- The panel closes the rear of a two-bay cabinet, keeps the frame square and lets a cable out.
- Measure x from the left side's inner face and z from the bay floor.
- It lies in grooves 3.5 mm wide. Their bottoms are at x = −7 and 1,175, and at z = −7 and 707.
- An upright stands in front of it, centred on x = 779. Its rear edge has pilot holes at z = 100, 350 and 600 for 3.5 mm countersunk screws.
- A bought cable grommet snaps into a 55 mm hole in a 3 mm panel; its rim is 60 mm across. It serves the bay left of the upright.
- The shelf in that bay can have its upper face as high as z = 400, and the cable must leave above it.
- The front face is seen whenever the doors are open.
- 3,000 pieces a year.

A thin sheet held on all four edges is stiff against racking, so 3 mm MDF with a white face will do. The grommet is made for that thickness too, and it leaves 0.5 mm of play in the grooves.

The sheet measures 1,180 x 712 mm. It enters each groove by 6 mm and leaves 1 mm at the bottom, so that small errors in the frame don't jam it.

The 55 mm hole is centred at x = 368, z = 438. The grommet's rim then starts at z = 408, 8 mm above the shelf's highest position.

Three 4 mm holes on the upright's centre line are countersunk from the rear, so the screw heads lie flush. A router cuts the outline and all the holes.

The model, in CadQuery:

```python
"""Back, lying on its rear face: x is as in the brief, y is the brief's z, and the front face is at z = 0."""

import cadquery as cq

WIDE_BAY = 770
NARROW_BAY = 380
BAY_H = 700
BOARD = 18
BACK_T = 3
BACK_LAP = 6
SPAN = WIDE_BAY + BOARD + NARROW_BAY
DIVIDER_X = WIDE_BAY + BOARD / 2
SCREW_D = 3.5
BACK_SCREW_Z = (100, BAY_H / 2, BAY_H - 100)
GROMMET_AT = (368, 438)
GROMMET_HOLE = 55
SCREW_CLEAR = 4
BACK_SCREWS = [(DIVIDER_X, z) for z in BACK_SCREW_Z]

# Seen from below, y runs the other way
underside = cq.Plane(origin=(0, 0, -BACK_T), xDir=(1, 0, 0), normal=(0, 0, -1))

back = (
    cq.Workplane("XY", origin=(-BACK_LAP, -BACK_LAP, -BACK_T))
    .box(SPAN + 2 * BACK_LAP, BAY_H + 2 * BACK_LAP, BACK_T, centered=False)
    .copyWorkplane(cq.Workplane("XY"))
    .pushPoints([GROMMET_AT])
    .hole(GROMMET_HOLE)
    .copyWorkplane(cq.Workplane(underside))
    .pushPoints([(x, -y) for x, y in BACK_SCREWS])
    .cskHole(SCREW_CLEAR, 2 * SCREW_D, 90)
)

result = back
```
